- Covers the front of an indoor robot; stands knocks and disinfectant. 200 a year; big moulds aren't affordable.
- Datum: floor under the drive axle's middle; x left, y astern, mm.
- Room: within x ±314, ahead to y −457, z 27 to 171.5.
- Inside: floor plate 616 wide, front at y −450.5, z 28 to 32.
- Rests on posts with tops at z 168: (262, −270), (140, −396), (−140, −396), (−262, −270); M5.
- Passes: mast 92 x 46 at y −386; scanner of 72 diameter at (−225, −349); wheel arch of radius 103.5 about y 0, z 86.5.
- Shows: a camera panel, z 60 to 148, 320 wide below and 386 above; corner lights, z 129 to 148; stop-button cups 58 x 38 on both corners at z 82.
- A bumper with a switch and its lead is bonded along the foot.
- It must come 40 ahead before it can rise.

A piece about 620 mm wide and 143 mm deep, made 200 times a year, points to vacuum forming: one cheap tool, then a router for every opening. I take ABS in 6 mm sheet, which forms well and takes paint. Sheet thins as it stretches: a frame of 720 x 500 mm holds 0.36 m², and the walls add some 0.28 m². So 6 mm comes out at 3.4 mm on average, where a 3 mm sheet would leave 1.7 mm. The tool is a male one and sets the inner faces. Its top, some 0.2 m², chills the sheet first; if the full 6 mm stayed there, the other 0.44 m² would get only 2.2 mm. So the hot sheet is blown into a bubble before the tool rises, which thins the top too: with 4.2 mm left there, the walls keep the 3 mm drawn. The first piece must be measured for this, above all at its corners. The flange on top still comes out thicker, so the router skims it to 3 mm.

Forming shapes the rest. The walls lean inward by 2.6 degrees, so the part leaves its tool. Above z 155 a sloping shoulder leads to a flat flange at 171 mm, rounded at 8 mm, and this flange rests on the four posts with 6 mm holes for their screws.

The scanner's hole is 75 mm wide and runs 40 mm further astern as a slot. So the shell can be drawn ahead by 40 mm and then lifted over the scanner, which stays where it is. The flange is notched for the mast with 1.5 mm of play, and the sides are cut at 104 mm radius round the wheel arches.

The button cups get 0.3 mm of play. A 4 mm hole lets the bumper switch's lead in. On each corner runs a shallow crease, which the router cuts, as a formed one would catch on the tool. It is 1 mm deep on its level run, but its slanting foot is drawn straight across the round corner and bites up to 1.5 mm, half the drawn wall. Before the shell is made, that foot must be changed to follow the wall at 1 mm.

The model, in CadQuery:

```python
"""Front shell."""

import math
import cadquery as cq

UP = (0, 0, 1)


def sin(angle):
    return math.sin(math.radians(angle))


def cos(angle):
    return math.cos(math.radians(angle))


def tan(angle):
    return math.tan(math.radians(angle))


HALF_W, HALF_L, CORNER_R, BOW_R = 312, 454.5, 140, 1100
CORNER_X = HALF_W - CORNER_R
BOW_ANGLE = math.degrees(math.asin(CORNER_X / (BOW_R - CORNER_R)))
CORNER_Y = HALF_L - BOW_R + (BOW_R - CORNER_R) * cos(BOW_ANGLE)
SHELL_T, SHELL_LOW, SHELL_KNEE, SHELL_TOP, SHELL_LEAN = 3, 28, 155, 171, 2.6
SHOULDER_IN, FLANGE_IN, SHELL_EDGE_R = 28, 62, 8
ARCH_R = 104
DRAFT = 1
PANEL_LOW = 60
PANEL_TOP = 148
PANEL_HALF_LOW = 160
PANEL_HALF_TOP = 193
LIGHT_LOW = 129
LIGHT_FROM = -78
LIGHT_TO = 68
LIGHT_TAIL = 12
STOP_Z = 82
BEZEL_U = -17
BEZEL_L = 58
BEZEL_H = 38
CREASE_Z, CREASE_FROM, CREASE_TO, CREASE_FOOT, CREASE_R, CREASE_DEEP = 115, 17, 62, (184, 58), 5, 1
BEZEL_PLAY = 0.3
RIBBON_LEADS_X = (76, -59.5)
RIBBON_LEAD_Z = SHELL_LOW + 7.5
RIBBON_LEAD_HOLE = 4
HIGH_POSTS, LOW_POSTS = [(262, -270), (140, -396)], [(-140, -396), (-262, -270)]  # the left pair, then the right pair
SHELL_POSTS = HIGH_POSTS + LOW_POSTS
WHEEL_D = 173
AXLE_Z = WHEEL_D / 2
LIDAR_AT = (-225, -349)
LIDAR_D = 72
LIDAR_SLIDE = 40
LIDAR_HOLE = LIDAR_D + 3
MAST_W = 92
MAST_D = 46
MAST_R = 14
MAST_Y = -386
MAST_PLAY = 1.5


def plan_path():
    """The front half of the body's outline, from the left side round to the right."""
    def corner(angle):
        return CORNER_X + CORNER_R * sin(angle), -CORNER_Y - CORNER_R * cos(angle)

    join, middle = corner(BOW_ANGLE), corner((90 + BOW_ANGLE) / 2)
    return (
        cq.Workplane("XY")
        .moveTo(HALF_W, 0)
        .lineTo(HALF_W, -CORNER_Y)
        .threePointArc(middle, join)
        .threePointArc((0, -HALF_L), (-join[0], join[1]))
        .threePointArc((-middle[0], middle[1]), (-HALF_W, -CORNER_Y))
        .lineTo(-HALF_W, 0)
        .wire()
    )


CORNER = cq.Plane(origin=(CORNER_X, -CORNER_Y, 0), xDir=(1, 1, 0), normal=(1, -1, 0))  # faces the front left corner's diagonal


def wall_inset(z):
    return (z - SHELL_LOW) * tan(SHELL_LEAN)


def edge_centre(x, z, below, above):
    """The centre of the round at a corner of the section, between faces that look out at these two angles."""
    reach, way = SHELL_EDGE_R / cos((above - below) / 2), (below + above) / 2
    return x - reach * cos(way), z - reach * sin(way)


def around(centre, r, angle):
    return centre[0] + r * cos(angle), centre[1] + r * sin(angle)


def shell_body():
    """The wall, shoulder and flange, as one section swept round the plan."""
    knee_x, top_x = HALF_W - wall_inset(SHELL_KNEE), HALF_W - SHOULDER_IN
    slope = math.degrees(math.atan2(knee_x - top_x, SHELL_TOP - SHELL_KNEE))
    knee = edge_centre(knee_x, SHELL_KNEE, SHELL_LEAN, slope)
    top = edge_centre(top_x, SHELL_TOP, slope, 90)
    knee_mid, top_mid = (SHELL_LEAN + slope) / 2, (slope + 90) / 2
    outer, inner = SHELL_EDGE_R, SHELL_EDGE_R - SHELL_T
    return (
        cq.Workplane("XZ")
        .moveTo(HALF_W, SHELL_LOW)
        .lineTo(*around(knee, outer, SHELL_LEAN))
        .threePointArc(around(knee, outer, knee_mid), around(knee, outer, slope))
        .lineTo(*around(top, outer, slope))
        .threePointArc(around(top, outer, top_mid), around(top, outer, 90))
        .lineTo(HALF_W - FLANGE_IN, SHELL_TOP)
        .lineTo(HALF_W - FLANGE_IN, SHELL_TOP - SHELL_T)
        .lineTo(*around(top, inner, 90))
        .threePointArc(around(top, inner, top_mid), around(top, inner, slope))
        .lineTo(*around(knee, inner, slope))
        .threePointArc(around(knee, inner, knee_mid), around(knee, inner, SHELL_LEAN))
        .lineTo(HALF_W - SHELL_T / cos(SHELL_LEAN), SHELL_LOW)
        .close()
        .sweep(plan_path(), transition="transformed")
    )


def wheel_arch(r):
    foot, knee = (r / cos(DRAFT) + AXLE_Z * tan(DRAFT), 0), (r * cos(DRAFT), AXLE_Z + r * sin(DRAFT))
    return (
        cq.Workplane("YZ")
        .moveTo(*knee)
        .lineTo(*foot)
        .lineTo(-foot[0], 0)
        .lineTo(-knee[0], knee[1])
        .threePointArc((0, AXLE_Z + r), knee)
        .close()
        .extrude(2 * HALF_W, both=True)
    )


def light_slot(start):
    points = [(start, LIGHT_LOW), (LIGHT_TO, LIGHT_LOW), (LIGHT_TO + LIGHT_TAIL, PANEL_TOP), (start, PANEL_TOP)]
    outline = cq.Sketch().polygon(points + points[:1]).vertices().fillet(2.5).reset()
    return cq.Workplane(CORNER).placeSketch(outline).extrude(2 * CORNER_R)


def panel_opening():
    half = [(PANEL_HALF_LOW, PANEL_LOW), (PANEL_HALF_TOP, LIGHT_LOW), (PANEL_HALF_TOP, PANEL_TOP)]
    return (
        cq.Workplane("XZ")
        .polyline(half + [(-x, z) for x, z in reversed(half)])
        .close()
        .extrude(2 * HALF_L)
        .edges("|Y").edges("<Z").fillet(14)
        .edges("|Y").edges(">Z").fillet(3.5)
    )


def on_wall(x, z, out=0):
    """A place on the bowed front wall, or `out` from it."""
    r = BOW_R - wall_inset(z)
    way = cq.Vector(x / r * cos(SHELL_LEAN), -math.sqrt(1 - (x / r) ** 2) * cos(SHELL_LEAN), sin(SHELL_LEAN))
    return cq.Vector(x, BOW_R - HALF_L - math.sqrt(r * r - x * x), z) + way * out


CREASE_ARC_R = CORNER_R - wall_inset(CREASE_Z) + CREASE_R - CREASE_DEEP


def crease_line():
    """The centres of the crease's round: its foot, and the two ends of its arc about the corner."""
    foot = on_wall(*CREASE_FOOT, CREASE_R - CREASE_DEEP)
    return [foot] + [cq.Vector(CORNER_X + CREASE_ARC_R * sin(a), -CORNER_Y - CREASE_ARC_R * cos(a), CREASE_Z) for a in (CREASE_FROM, CREASE_TO)]


def lidar_slot():
    """Long enough for the shell to be drawn off its buttons' depth, and then lifted over the scanner."""
    return (
        cq.Workplane("XY")
        .center(LIDAR_AT[0], LIDAR_AT[1] + LIDAR_SLIDE / 2)
        .slot2D(LIDAR_SLIDE + LIDAR_HOLE, LIDAR_HOLE, 90)
        .extrude(2 * SHELL_TOP)
    )


FRONT_LIGHT_FROM = LIGHT_FROM - 12


def mast_notch():
    return (
        cq.Workplane("XY")
        .center(0, MAST_Y)
        .rect(MAST_W + 2 * MAST_PLAY, MAST_D + 2 * MAST_PLAY)
        .extrude(2 * SHELL_TOP)
        .edges("|Z")
        .fillet(MAST_R + MAST_PLAY)
    )


light = light_slot(FRONT_LIGHT_FROM)
posts = cq.Workplane("XY", origin=(0, 0, SHELL_TOP)).pushPoints(SHELL_POSTS).circle(6 / 2).extrude(-SHELL_T)
lead = cq.Workplane("XZ", origin=(RIBBON_LEADS_X[0], -HALF_L, RIBBON_LEAD_Z)).circle(RIBBON_LEAD_HOLE / 2).extrude(-10)
seat = (
    cq.Workplane(CORNER)
    .center(BEZEL_U, STOP_Z)
    .slot2D(BEZEL_L + 2 * BEZEL_PLAY, BEZEL_H + 2 * BEZEL_PLAY)
    .extrude(2 * CORNER_R)
)

foot, knee, end = crease_line()
crease_plane = cq.Plane(
    origin=(CORNER_X, -CORNER_Y, CREASE_Z),
    xDir=(sin(CREASE_FROM), -cos(CREASE_FROM), 0),
    normal=(-cos(CREASE_FROM), -sin(CREASE_FROM), 0),
)
crease = (
    cq.Workplane(crease_plane)
    .moveTo(CREASE_ARC_R, 0)
    .circle(CREASE_R)
    .revolve(CREASE_TO - CREASE_FROM, (0, 0, 0), (0, 1, 0))
    .union(cq.Workplane(obj=cq.Solid.makeCylinder(CREASE_R, (knee - foot).Length, foot, knee - foot)))
)
for place in (foot, knee, end):
    crease = crease.union(cq.Workplane("XY", origin=place.toTuple()).sphere(CREASE_R + 0.05))

cover = (
    shell_body()
    .cut(wheel_arch(ARCH_R))
    .cut(panel_opening())
    .cut(light)
    .cut(light.mirror("YZ"))
    .cut(posts)
    .cut(lidar_slot())
    .cut(lead)
    .cut(mast_notch())
)
for tool in (seat, crease):
    cover = cover.cut(tool).cut(tool.mirror("YZ"))

result = cover
```
